A plastic lid closes the electronics of a robot joint, and hose water must stay out of the seam. This piece lies in that seam.

- Seam: flat, but cut at 20° across a round housing of Ø180 outside and Ø169 inside. The lid's rim is only 3.5 mm wide and lies over the outer part of the housing's wall.
- Gap: the lid stands on metal seats, which leave 1.35 mm between the two rims, give or take a few tenths for a moulded lid and a painted casting.
- Lid screws: within the housing's bore, sealed by their own washers.
- The lid comes off for service, and the seal must stay on it.
- IP65. 800 a year.

The gap is fixed but uneven, so the seal has to follow tenths of a millimetre at little force, or it would bow the plastic lid. Closed-cell foam does that and takes up no water. I cut it from 2 mm sheet; pressed to 1.35 mm it gives up a third of its thickness, which leaves some squeeze where the gap is wide.

A round housing cut at 20° has an oval rim, so the gasket is an oval too: 190.9 by 179.4 mm outside. It keeps 0.3 mm from both edges of the wall, so it neither shows outside nor hangs into the housing, and it is 4.9 mm wide at its narrowest. The lid's rim presses only the outer part of that width, which does the sealing. No screw passes through it. It is glued to the lid, which it then follows at each service.

CAD program (build123d, mm):

```python
"""Large cap gasket."""

from math import cos, radians, sin
from types import SimpleNamespace
from build123d import *

PITCH = {2: 0.4, 2.5: 0.45, 3: 0.5, 4: 0.7, 5: 0.8, 6: 1, 8: 1.25, 10: 1.5, 12: 1.75}
GLAND_DEPTH = 0.75
GLAND_IN = 1.25
TUBE_CORD = 1
TRACK_UNDER = 0.1  # the shaft seal's track under the bearing seat, so that the bearing passes it; within the h11 of ISO 6194
HUB_FLOAT = 0.8  # the motor shaft's seat and flats run on under the brake's hub, so that the brake's springs press its disc on the fixed plate
WAVE_PILOT = 3  # motor shaft in the wave generator
SPRING_T = 1  # wave spring as fitted
CLIP_T = 1.5
CLIP_LAND = 0.08
LOWER_PILLAR, UPPER_PILLAR = 7, 8
ENCODER_T = 3
RING_T = 6
GASKET_T = 2
EFFICIENCY = 0.75  # of a strain wave gear


class Size(SimpleNamespace):
    """One size of joint module. Heights z_ count from the edge of the seam ring on the output flange, toward the cap."""

    def __init__(self, **sizes):
        super().__init__(**sizes)
        s = self
        s.r = s.d / 2
        s.inner = s.r - s.wall
        s.rim_r = s.r - s.seam_t
        s.step_r = s.rim_r - s.slide_t
        s.room_r = s.cup_d / 2 + 1.5
        s.gear_seal_r = s.room_r + GLAND_IN * s.cord
        s.hub_seal_r = (s.tube_d + 7 + s.cord) / 2
        s.tube_root_r = s.tube_d / 2 - GLAND_DEPTH * TUBE_CORD
        s.track_d = s.bearing[1] - TRACK_UNDER
        s.z_head = s.land - PITCH[s.port_screws[0]]
        s.z_mouth = s.seam - s.land
        s.z_outer = s.flange_floor + 1
        s.z_cup = s.roller_width
        s.z_gear = s.z_cup + s.cup_length
        s.z_spline = s.z_gear - s.spline_width
        s.z_wave = s.z_gear - 1 - s.wave_width
        s.z_shaft = s.z_gear - 1 - WAVE_PILOT
        s.z_floor = s.z_gear + s.floor
        s.z_track = s.z_floor - s.bearing[3] - SPRING_T / 2
        s.z_stack = s.z_floor - s.trough + 1 + s.end_turns
        s.z_plate = s.z_stack + s.stack + s.end_turns + 1
        s.z_brake = s.z_plate + s.plate
        s.z_rear = s.z_brake - s.bearing[3]
        s.z_hub = s.z_brake + CLIP_T + CLIP_LAND * s.bearing[1]
        s.z_flats = s.z_hub - HUB_FLOAT
        s.z_pillar = s.z_brake + s.brake_height
        s.z_encoder = s.z_pillar + LOWER_PILLAR
        s.z_motor_ring = s.z_encoder - 0.5 - RING_T
        s.z_tube_bearing = s.z_motor_ring + RING_T - s.tube_bearing[3]
        s.z_tube_seal = s.z_tube_bearing + s.tube_bearing[3] / 2
        s.z_output_ring = s.z_encoder + ENCODER_T + 0.5
        s.z_board = s.z_encoder + ENCODER_T + UPPER_PILLAR
        s.pilot_r = s.carrier_d / 2 + 0.5
        s.rated, s.peak = (round(min(limit, torque * s.ratio * EFFICIENCY)) for limit, torque in zip(s.gear_limits, s.torques))
        s.amps = s.torques[0] / s.torque_constant


def radial(r, angle):
    return r * cos(radians(angle)), r * sin(radians(angle)), angle


def sockets(**entries):
    """From J1 on: family, the mouth as (x, y, the way it faces), and the nets from pin 1 on."""
    return {name: SimpleNamespace(ref=f"J{k + 1}", family=family, mouth=mouth, nets=nets.split()) for k, (name, (family, mouth, nets)) in enumerate(entries.items())}


def unit_sockets(r, motor_reader, output_reader, brake):
    return dict(motor_reader=("GH", radial(r, motor_reader), "+3V3 GND SCK1 MISO1 MOSI1 CS1"), output_reader=("GH", radial(r, output_reader), "+3V3 GND SCK2 MISO2 MOSI2 CS2"),
                brake=("GH", radial(r, brake), "SAFE BRAKE"))


MOTOR_LEAD = 180  # opposite the side port
POWER_NETS, CONTROL_NETS = "+48V +48V +48V GND GND GND", "LOGIC_FEED A SAFE_FEED B"
ARM_BOARD = SimpleNamespace(
    name="Arm drive board", d=140, hole=26, liner="Arm board grommet", bore=19, pillar_r=50, tie=(-15, -15), heat_pad=(0, 39, 42, 22),
    sockets=sockets(axis=("Mega-Fit", (5, -49, 180), POWER_NETS), port=("Mega-Fit", (51, -5, 0), POWER_NETS), motor=("Mega-Fit", radial(51, MOTOR_LEAD), "U U V W W U V V - W"),
                    **unit_sockets(68, 205, 250, 305), thermistor=("GH", radial(68, 160), "WINDING - GND"),
                    port_control=("Micro-Fit", (58, 12, 0), CONTROL_NETS), axis_control=("Micro-Fit", (-38, -22, 30), CONTROL_NETS)))
LARGE = Size(
    name="Large", d=180, seat=112, collar=6, seam=10, seam_t=1.5, rim_height=68, rim_slant=20,
    cap_top=112, crown=3, cap_edge=11, cap_wall=2.5, cap_screws=(4, 10, 6, 78), lug_seat=12, lug=10,
    # housing and output flange
    wall=5.5, mouth_d=172, mouth_depth=9, spigot_d=144, spigot=12, flange_floor=6, port_ring=20, port_screws=(6, 20, 18, 80), dowel=6, land=2.5, slide_t=1, cord=2,
    stock=2.5, shelf=16, flare=6, shelf_screws=(6, 25, 12, 68.5), shelf_notch=8, tube_d=30, tube_bore=25,
    # crossed roller bearing and size 45 strain wave gear
    gear_size=45, ratio=160, gear_limits=(819, 1147), gear_d=145, roller_d=110, roller_width=26, roller=8, roller_kn=(31, 45), lip_seal=(120, 4), flange_screws=(8, 25, 12, 43),
    cup_d=115, cup_length=56, boss_d=72, boss=4, clamp=4, cup_screws=(12, 25, 8, 27), spline_width=19, stack_screws=(5, 75, 24, 67),
    wave_width=18, wave_screws=(4, 25, 4, 20.5),
    # motor, brake and encoders
    carrier_d=123, carrier_flange=149, floor=15, stator_d=115, stator_bore=74, stack=36, end_turns=7, trough=0, rotor_bore=56, lead_slot=20,
    bearing=("6810", 50, 65, 7), tube_bearing=("6706", 30, 37, 4), seal=5, seal_d=62, plate=11, hub_d=48, hub_flats=45, ring_bore=44, ring_d=54,
    brake_d=110, brake_height=20, brake_screws=(4, 20, 3, 50), board=ARM_BOARD,
    torques=(6, 9), torque_constant=0.14, brake="9.5 Nm 14 W", leads=dict(motor=85, thermistor=80, brake=46, motor_reader=60, output_reader=55),
    grams=dict(roller=(1480, 840), cup=270, spline=800, wave=1020, stator=1520, rotor=480, brake=(930, 130), ring=35))
s = LARGE

with BuildPart() as gasket:
    with BuildSketch():
        for r, mode in ((s.r - 0.3, Mode.ADD), (s.inner + 0.3, Mode.SUBTRACT)):
            Ellipse(r / cos(radians(s.rim_slant)), r, mode=mode)
    extrude(amount=GASKET_T)

result = gasket.part
```
